Part: the floor over the front frame of a ride-on concrete machine. It carries a hydraulic valve bank and lets hoses down into the axle box.

Distances run rearwards from the axle's centre line, and sideways from the machine's middle.
- Support: the axle box's top, from −85 to +85 and flat from −74, where its front bend ends, and a joint plate level with it that starts at +310.
- The side rails' inner faces are 280 mm to either side.
- The axle box's top is 4.76 mm thick and has a hose opening 52 × 132 mm with 17 mm corners, its middle at −38. One rubber grommet made for an 8 mm panel must line both layers.
- The valve bank weighs 12.5 kg and has two M8 bolts from below, at (150, 130) and (230, 170). Allow 3 g for bumps.
- Hosed down daily; 120 a year.

The grommet settles the thickness. It wants 8 mm and the box's top gives 4.76, so the deck is 3.04 mm sheet, 7.8 mm together.

The sheet bridges 225 mm between the axle box and the joint plate. At 3 g the valve bank weighs 370 N. If a strip 200 mm wide carries it at mid-span, the stress is about 67 MPa, which S235 takes without ribs or folds. So it stays a flat laser-cut blank, painted.

It measures 415 × 552 mm. It covers most of the axle box's top, where it is welded, and lies 30 mm over the joint plate. Each side stops 4 mm short of the rail. The hose opening repeats the one below it, and the two bolt holes are 9 mm. The corners have 8 mm radii.

The part in CadQuery (millimetres):

```python
"""Front deck. x runs rearwards from the machine's steering joint, 730 behind the axle's centre line; y runs to the right, z up from the deck's underside."""

import cadquery as cq

T3 = 3.04
CLEAR = {3: 3.4, 5: 5.5, 6: 6.6, 8: 9, 10: 11, 12: 13.5, 14: 15.5, 16: 16.3, 20: 22}  # clearance holes by thread
SIDES = (-1, 1)  # left, right
AXLE_X = 730
FRAME_Y = 320
RAIL_W = 40
INNER_Y = FRAME_Y - RAIL_W
DECK_Y = INNER_Y - 4
BOX_X = 85
HOSE_WINDOW_X, HOSE_WINDOW = -38, (52, 132, 17)  # in the axle box and the deck over it
TAIL_END = -420
BANK_BOLT = (40, 20)
FRONT_VALVES_AT = (-540, 150)


def rounded_plate(x0, x1, y0, y1, radius):
    return (
        cq.Workplane("XY")
        .center((x0 + x1) / 2, (y0 + y1) / 2)
        .rect(x1 - x0, y1 - y0)
        .extrude(T3)
        .edges("|Z")
        .fillet(radius)
    )


def bank_bolts(at):
    return [(at[0] + s * BANK_BOLT[0], at[1] + s * BANK_BOLT[1]) for s in SIDES]


window_l, window_w, window_r = HOSE_WINDOW
window_x = -AXLE_X + HOSE_WINDOW_X
hose_window = rounded_plate(
    window_x - window_l / 2, window_x + window_l / 2, -window_w / 2, window_w / 2, window_r
)

result = (
    rounded_plate(-AXLE_X - BOX_X + 10, TAIL_END + 30, -DECK_Y, DECK_Y, 8)
    .cut(hose_window)
    .faces(">Z")
    .workplane(origin=(0, 0, 0))
    .pushPoints(bank_bolts(FRONT_VALVES_AT))
    .hole(CLEAR[8])
)
```
